Two of these on each of 200 drones hang the payload rails, 16 mm tubes running fore and aft, under a 6 mm thick leg spring that crosses above them. From the rail's axis, with x outboard, the spring's underside is 25.5 mm up and bends down beyond x = 21. It has M4 threads at x = -26 and 16.5, on a line 10 mm behind its straight front edge, an M6 bolt head of 10.5 x 3.3 mm on the same line at x = -12.6, and a groove, 3 mm wide and 3.3 mm deep, that starts 20 mm behind that edge. The rail has no other support: in a full climb its payload pulls down with 25 N, 127 mm behind the line of threads, and handling pushes it sideways.

The rail is a cantilever, so the hanger must hold its direction as well as its weight. The foot tips about the spring's front edge, 137 mm from the load: 25 N x 137 mm is 3.4 N m. The screws are 10 mm from that edge, which makes 340 N shared by two M4 screws, an easy load.

Sideways pushes go into the shape. A channel of 20.2 mm across the top leaves two lips 3 mm high; one lies on the spring's front edge and the other in its groove, so the screws needn't stop the rail from swinging.

It is milled from a 6061 block, 25 mm long along the rail. The eye is 22 mm, bored to 16.2 for a 0.1 mm bond, with a hole for a rivet that backs it up. Inside corners have 3.2 mm radius for the cutter.

The foot is 8.5 mm thick, so a 14 mm screw uses 5.5 mm of the spring's thread. A pocket of 12.5 x 4 mm clears the bolt head.

The part in build123d (millimetres):

```python
"""Rail hanger."""

import math
from build123d import *

M4_CLEAR = 4.5
PLATE = 2
GLUE = 0.1  # bond line
BELLY_Z = -61.5
RIVET_HOLE = 3.1
PILLAR_R = 118
BOW_W = 20
BOW_T = 6
BOW_Y = PILLAR_R * math.sin(math.radians(45))
MILL_R = 3.2
RAIL_D = 16
RAIL_X = 96
RAIL_Z = -95
HANGER_T, HANGER_D, HANGER_NECK, HANGER_FOOT, HANGER_FOOT_T, HANGER_HOLES = 25, 22, 16, (-31, 21), 8.5, (-26, 16.5)
HANGER_LIP, HANGER_CHANNEL, HANGER_POCKET = 3, BOW_W + 0.2, (12.5, 4)  # a channel straddles the bow from its front edge to its groove, a pocket clears the bow's bolt
HANGER_H = BELLY_Z - PLATE - BOW_T - RAIL_Z
UPRIGHT = (Align.CENTER, Align.CENTER, Align.MIN)


def hanger_outline():
    """The origin is on the rail's axis, and x points outward."""
    under = HANGER_H - HANGER_FOOT_T
    with BuildSketch() as outline:
        Circle(HANGER_D / 2)
        Rectangle(HANGER_NECK, HANGER_H, align=(Align.CENTER, Align.MIN))
        with Locations((HANGER_FOOT[0], under)):
            Rectangle(HANGER_FOOT[1] - HANGER_FOOT[0], HANGER_FOOT_T + HANGER_LIP, align=(Align.MIN, Align.MIN))
        fillet(outline.vertices().filter_by(lambda v: abs(abs(v.X) - HANGER_NECK / 2) < 0.01), MILL_R)
    return outline.sketch


with BuildPart() as hanger:
    extrude(hanger_outline(), amount=HANGER_T)
    Hole(RAIL_D / 2 + GLUE)
    with Locations(Plane((0, HANGER_H, HANGER_T / 2), x_dir=(1, 0, 0), z_dir=(0, 1, 0))):
        Box(4 * HANGER_T, HANGER_CHANNEL, HANGER_LIP, align=UPRIGHT, mode=Mode.SUBTRACT)
        with Locations((BOW_Y - RAIL_X, 0)):
            Hole(HANGER_POCKET[0] / 2, HANGER_POCKET[1])
        with Locations(*[(x, 0) for x in HANGER_HOLES]):
            Hole(M4_CLEAR / 2, HANGER_FOOT_T)
    with Locations((0, 0, HANGER_T / 2)):
        Cylinder(RIVET_HOLE / 2, HANGER_D, rotation=(0, 90, 0), align=UPRIGHT, mode=Mode.SUBTRACT)

result = hanger.part
```
